A quadcopter lands on two skids, and four of these parts join them to the crossbars under its belly, each splayed 16 degrees from the vertical. From the corner where its axis meets the crossbar's, the skid's axis is 328 mm away; fittings with bores of 16.25 mm hold it at both ends, with stops 10 mm short of each axis and the upper one's mouth 37 mm from the corner, and another wraps round it at 101 mm. A landing at 1.5 m/s pushes each skid end up with 390 N, and the part should bend like a spring and come back straight. It must be light and cheap to replace after a crash; 120 a year.

The worst place is the mouth of the upper fitting, 37 mm from the corner. There the force has a lever of 80 mm, so the leg carries 31 N m.

The bores ask for 16 mm outside, which leaves the wall and the alloy to choose. With a wall of 0.8 the stress is 227 MPa. In 6061, which yields near 275, that leaves too little for a landing harder than planned. 7075-T6 yields at about 500, so the same thin tube has twice what it needs, and it weighs only 33 g.

The thin wall also helps as a spring: counted from the corner, the leg alone lets its foot rise 4.4 mm under the 390 N.

It is stock tube, sawn to 308 mm so that it reaches both stops, and anodised black. I leave it without holes, since a hole at the fitting would sit where the bending is greatest. A replacement is one saw cut at each end, but the two printed fittings glued to the old leg must be freed or renewed with it.

CAD program (build123d, mm):

```python
"""Leg. z = 0 is its upper end, 10 mm from the corner where its axis meets the crossbar's; z runs down the leg to the skid."""

import math
from build123d import *

GEAR_D = 16
HOOP_X = 110
HOOP_Y = 161
HOOP_Z = 326
SPLAY = 16
SKID_L = 376
GEAR_WALL = 0.8
FIT_D = 21
FIT_STOP = 10
LEG_SPAN = (HOOP_Z - FIT_D / 2) / math.cos(math.radians(SPLAY))
GEAR_TUBES = {"Crossbar": 2 * (HOOP_Y - FIT_STOP), "Leg": LEG_SPAN - 2 * FIT_STOP, "Brace": 2 * (HOOP_X - FIT_STOP), "Skid": SKID_L}
d = GEAR_D
wall = GEAR_WALL
length = GEAR_TUBES["Leg"]

with BuildPart() as pipe:
    with BuildSketch():
        Circle(d / 2)
        Circle(d / 2 - wall, mode=Mode.SUBTRACT)
    extrude(amount=length)

result = pipe.part
```
